This is the floor of a white, flat-packed indoor cabinet, 300 a year, carrying 150 N of contents with less than 2 mm of sag while two side panels each press down with about 360 N. Measured from the middle of the front edge, the sides are centred 291 mm to left and right, with outer faces 600 mm apart and a depth of 380 mm; each is held by cam bolts (11 mm of thread, for 5 mm holes) at 50 and 330 mm back and by 8 mm dowels standing out 11 mm at 82 and 298 mm, while a 3 mm back panel, 575.5 mm wide and centred 371 mm back, enters the upper face by up to 6 mm. Four levelling feet sit 255 mm to each side, 18 and 355 mm back, in nuts with an 8 mm barrel and three 3 x 16 screws on an 8.75 mm radius, and their studs reach 13 mm into the underside.

The board has to spread the side loads to feet 36 mm further in, and hold fittings on both faces. I use 18 mm melamine-faced MDF, routed to 598 x 378 mm so that 1 mm edge band brings it flush with the sides. Bending over the feet is 360 × 36 / 20,400 = 0.6 MPa, which is small, and 150 N spread between the feet sags it about 0.6 mm.

Cam bolts get 5 mm holes and dowels 8.1 mm holes, all 12 mm deep, so the dowels have 1 mm to spare at the bottom. The groove for the back is 3.3 mm wide and 6 mm deep. It stops about 10 mm short of each end, so it does not show from the side.

From below, the foot holes are 8.5 mm wide and 15 mm deep. They clear the stud by 2 mm and leave 3 mm of board above, so the floor inside stays unbroken. The nut screws get 2 mm pilots.

CAD program (FreeCAD, mm):

```python
"""Cabinet bottom."""

from math import cos, radians, sin

import FreeCAD as App
import Part
from FreeCAD import Vector

WIDTH = 600
DEPTH = 380
BOARD = 18
BAND = 1
INNER_X = WIDTH / 2 - BOARD
SIDE_X = WIDTH / 2 - BOARD / 2
BACK_Y = 371
GROOVE_W, GROOVE_DEPTH = 3.3, 6
GROOVE_L = 2 * (INNER_X + GROOVE_DEPTH) + GROOVE_W
PITCH = 32
CAM_YS = (50, DEPTH - 50)
CAM_BOLT_PILOT = 5
DOWEL_HOLE = 8.1
DOWEL_YS = (CAM_YS[0] + PITCH, CAM_YS[1] - PITCH)
FACE_DEPTH = 12
FOOT_X, FOOT_YS = 255, (18, DEPTH - 25)  # well forward, against tipping with open doors
NUT_HOLE = 8.5
NUT_DEPTH = 15
NUT_SCREW_R, NUT_PILOT = 8.75, 2  # for 3 x 16 screws
PILOT_DEPTH = 15
BOTTOM_SIZE = (WIDTH, DEPTH, BOARD)
BOTH = (-1, 1)
CAM_BOLT_HOLES = [(s * SIDE_X, y) for s in BOTH for y in CAM_YS]
DOWEL_HOLES = [(s * SIDE_X, y) for s in BOTH for y in DOWEL_YS]
FOOT_HOLES = [(s * FOOT_X, y) for s in BOTH for y in FOOT_YS]
NUT_SCREW_HOLES = [(x + NUT_SCREW_R * cos(radians(a)), y + NUT_SCREW_R * sin(radians(a))) for x, y in FOOT_HOLES for a in (60, 180, 300)]


def board(length, width, thickness, end_band=BAND):
    """A board, cut short of its finished size by the bands."""
    return Part.makeBox(
        length - 2 * end_band,
        width - 2 * BAND,
        thickness,
        Vector(-length / 2 + end_band, BAND, -thickness),
    )


def cylinders(points, diameter, depth, z):
    """Cylinders that rise from z by depth, one at each point."""
    return [Part.makeCylinder(diameter / 2, depth, Vector(x, y, z)) for x, y in points]


def slot(length, width, depth, y):
    """A round-ended slot along x, from the upper face down."""
    r = width / 2
    x = length / 2 - r
    edges = [
        Part.LineSegment(Vector(-x, y - r, 0), Vector(x, y - r, 0)).toShape(),
        Part.Arc(Vector(x, y - r, 0), Vector(x + r, y, 0), Vector(x, y + r, 0)).toShape(),
        Part.LineSegment(Vector(x, y + r, 0), Vector(-x, y + r, 0)).toShape(),
        Part.Arc(Vector(-x, y + r, 0), Vector(-x - r, y, 0), Vector(-x, y - r, 0)).toShape(),
    ]
    return Part.Face(Part.Wire(edges)).extrude(Vector(0, 0, -depth))


def end_board(size):
    """The board with what its upper face needs: holes for cam bolts and dowels, and a stopped groove for the back."""
    return board(*size).cut(
        cylinders(CAM_BOLT_HOLES, CAM_BOLT_PILOT, FACE_DEPTH, -FACE_DEPTH)
        + cylinders(DOWEL_HOLES, DOWEL_HOLE, FACE_DEPTH, -FACE_DEPTH)
        + [slot(GROOVE_L, GROOVE_W, GROOVE_DEPTH, BACK_Y)]
    )


bottom = end_board(BOTTOM_SIZE).cut(
    cylinders(FOOT_HOLES, NUT_HOLE, NUT_DEPTH, -BOARD)
    + cylinders(NUT_SCREW_HOLES, NUT_PILOT, PILOT_DEPTH, -BOARD)
)

result = bottom
Part.show(result)
```
